- Link between shoulder and elbow of a robot arm; two a year. Distances run from the shoulder axis; heights along that axis from the link's mid-plane.
- Shoulder hub: 18 mm pilot, four M4 on 30 mm, seat at -16. Its M4 set screw must be reached from the side.
- The cheeks beside the shoulder have inner faces at -22 and +20. A plate edge lies 42 mm behind the axis.
- Elbow motor at 62 mm, outside the link, in a 46 mm long saddle that sits over the link's back and is held by two M3 screws in each flange; its 10 mm shaft passes through.
- Pulleys with 42 mm rims at 62 and 292 mm, belt centred at +12, pulling 700 N.
- Bearing brackets, 33 mm long, sit over the link at both pulleys and are pinned to it. Their bearings are at +33.5.
- A fork block at 182 to 222 mm, held by two M4 screws through each flange, carries the elbow; the fork's bearing nearest the belt is at -1.5. The forearm, 32 mm wide, folds through 135° between -25 and -5.
- The hand's 5.5 mm cable runs inside the link and leaves through its back, on the shoulder's side of the fork block.
- Peak shoulder torque 24 N m.

Belt and pulleys want shelter, and the two bearing brackets want parallel walls. A 50 x 38 x 3 mm channel of 6061-T6 gives both. Inside it is 44 mm wide, which leaves 1 mm each side of the 42 mm pulley rims. Its 38 mm depth leaves 3 and 1 mm to the cheeks.

The tail is 20 mm long: its corner swings on √(20² + 25²) = 32 mm, inside the plate edge at 42 mm.

The mill then makes room for the elbow. The web ends at 149 mm, so the fork can stand between the flanges, and the hand's cable can leave in front of it. From 222 mm the flanges keep only their upper half, from 0 to +19, and the forearm passes 5 mm below them. Of the belt's 700 N the bracket's bearing takes at most 700 x 13.5 / 35 = 270 N, and the fork the rest. Those two strips hold 114 mm², so the 270 N presses them to 2.4 MPa. It acts 24 mm above their middle, and with their section modulus of 361 mm³ the bending adds 270 x 24 / 361 = 18 MPa. That makes 20 MPa, where 6061-T6 yields at 240.

The rest is drilled in a jig: M3 threads for the saddle and the brackets, 2.5 mm pin holes for the brackets, an 18 mm hole for the hub's pilot, 4.5 mm holes for the hub's and the fork's screws, a free 14 mm hole for the motor shaft, and a 5.5 mm hole for the key to the hub's set screw.

CAD program (CadQuery, mm):

```python
"""Upper arm."""

import cadquery as cq

CLEAR = {3: 3.4, 4: 4.5, 5: 5.5, 6: 6.6, 8: 9, 10: 11}  # ISO 273 medium clearance holes
WALL = 3  # of the channel
SPRING_PIN = (2.5, 6)  # ISO 8752
CAP_BORE = 14
UPPER_L, UPPER_W, UPPER_DEEP, UPPER_TAIL = 292, 50, 38, 20
UPPER_WEB_Z = -UPPER_DEEP / 2
WEB_END = 149
WEB_END_R = 6
FORK_TO = 222
SHOULDER_HUB_PILOT = 18
SHOULDER_HUB_PCD = 30
ELBOW_MOTOR_X = 62
SADDLE_SCREW_X, SADDLE_SCREW_Z = 16, -12.5
BOX_L = 33
BOX_SCREW_X = 10
BOX_SCREW_Z = 9
BOX_PIN_X, BOX_PIN_Z = 12, 15
FORK_W = UPPER_W - 2 * WALL
FORK_SCREW_X, FORK_SCREW_Z = (188, 216), -12
ON_BASE = (False, True, False)


def pair(half, middle=0):
    return (middle - half, middle + half)


def channel_stock(width, deep, wall, x0, x1, z=0):
    """Channel along x with its back at z and its legs upward."""
    bar = cq.Workplane("XY", origin=(x0, 0, z)).box(x1 - x0, width, deep, centered=ON_BASE)
    inside = cq.Workplane("XY", origin=(x0, 0, z + wall)).box(x1 - x0, width - 2 * wall, deep - wall, centered=ON_BASE)
    return bar.cut(inside)


BOX_SCREWS, BOX_PINS = ([x for at in (ELBOW_MOTOR_X, UPPER_L) for x in pair(half, at)] for half in (BOX_SCREW_X, BOX_PIN_X))

end = UPPER_L + BOX_L / 2
arm = channel_stock(UPPER_W, UPPER_DEEP, WALL, -UPPER_TAIL, end, UPPER_WEB_Z)

# the web ends short of the fork, and leaves the cable a way out
web_gap = (
    cq.Workplane("XY", origin=(WEB_END, 0, UPPER_WEB_Z))
    .box(end, FORK_W, WALL, centered=ON_BASE)
    .edges("|Z")
    .fillet(WEB_END_R)
)
arm = arm.cut(web_gap)

# the flanges narrow to let the forearm by
arm = arm.cut(cq.Workplane("XY", origin=(FORK_TO, 0, UPPER_WEB_Z)).box(end - FORK_TO, UPPER_W, -UPPER_WEB_Z, centered=ON_BASE))

web = cq.Workplane("XY", origin=(0, 0, UPPER_WEB_Z))
arm = arm.cut(web.circle(SHOULDER_HUB_PILOT / 2).extrude(WALL))
arm = arm.cut(web.polarArray(SHOULDER_HUB_PCD / 2, 45, 360, 4).circle(CLEAR[4] / 2).extrude(WALL))
arm = arm.cut(web.moveTo(ELBOW_MOTOR_X, 0).circle(CAP_BORE / 2).extrude(WALL))  # the elbow motor's shaft passes freely

# screws and pins, through both flanges
for d, xs, z in (
    (3, pair(SADDLE_SCREW_X, ELBOW_MOTOR_X), SADDLE_SCREW_Z),
    (3, BOX_SCREWS, BOX_SCREW_Z),
    (SPRING_PIN[0], BOX_PINS, BOX_PIN_Z),
    (CLEAR[4], FORK_SCREW_X, FORK_SCREW_Z),
):
    drills = (
        cq.Workplane("XZ", origin=(0, UPPER_W / 2, 0))
        .pushPoints([(x, z) for x in xs])
        .circle(d / 2)
        .extrude(UPPER_W)
    )
    arm = arm.cut(drills)

# the key reaches the hub's set screw here
arm = arm.cut(cq.Workplane("XZ", origin=(0, -FORK_W / 2, 0)).circle(CLEAR[5] / 2).extrude(WALL))

result = arm
```
